Spray and wash water must not creep in where a drone's canopy meets its centre plate. Two edges press on the joint from above: the canopy's rim, 1.8 mm wide and flush with the outline, and a side wall 2.5 mm wide that begins 2.1 mm in from the outline. Both stop 2 mm above the plate. At each of the four arms both are cut away, the rim over 49 mm and the wall over 39 mm, and the foot of a rubber collar presses there instead, from 2.1 mm inside the outline outward. The outline has corners at (0, -180), (±66, -158), (±139, -85), (±119, 0), (±139, 85), (±64, 160) and (0, 167), rounded to 14, 40, 16, 220, 16, 45 and 300, and the plate's edge lies 0.5 mm inside it. Drain holes begin 11 mm in from the outline and must stay open. The canopy comes off for service and goes back on the same seal; we need 1,000 a year.

One closed ring has no joints to leak, so I cut it whole from closed-cell sponge with a steel-rule die. Closed cells don't soak up spray.

The sheet is 3 mm thick. Pressed to the 2 mm gap it gives up a third of its height, enough to take up a wavy formed rim without much force on the canopy's screws.

The ring starts at the plate's edge, 0.5 mm inside the outline, and is 7.5 mm wide. It therefore lies under both the rim and the wall, and runs 3.4 mm past the wall's inner face, so a ring laid slightly askew still seals under the wall. At the arms only its outer 1.6 mm (2.1 - 0.5) lies under the collars, so at those four places it must be laid flush with the plate's edge. Its inner edge, 8 mm from the outline, stays 3 mm clear of the drains.

CAD program (CadQuery, mm):

```python
"""Canopy seal."""

import math
import cadquery as cq

BODY_SIDE = [(0, -180, 14), (66, -158, 40), (139, -85, 16), (119, 0, 220), (139, 85, 16), (64, 160, 45), (0, 167, 300)]
LOWER_INSET = 0.5
SEAL_T = 3
SEAL_INSET = 8


def both_sides(half):
    """A whole outline from its right half, whose ends lie on x = 0."""
    return half + [(-x, y, r) for x, y, r in half[-2:0:-1]]


def outline(corners):
    """A closed wire of lines and arcs through rounded corners."""
    runs = []
    for k, (x, y, r) in enumerate(corners):
        here = cq.Vector(x, y)
        a = (here - cq.Vector(*corners[k - 1][:2])).normalized()
        b = (cq.Vector(*corners[(k + 1) % len(corners)][:2]) - here).normalized()
        reach = r * math.tan(a.getAngle(b) / 2)
        runs.append((here - a * reach, here + b * reach))
    wire = cq.Workplane("XY").moveTo(runs[-1][1].x, runs[-1][1].y)
    for start, end in runs:
        wire = wire.lineTo(start.x, start.y).tangentArcPoint((end.x, end.y), relative=False)
    return wire.close()


BODY = both_sides(BODY_SIDE)

seal = (
    outline(BODY).offset2D(-LOWER_INSET).extrude(SEAL_T)
    .cut(outline(BODY).offset2D(-SEAL_INSET).extrude(SEAL_T))
)

result = seal
```
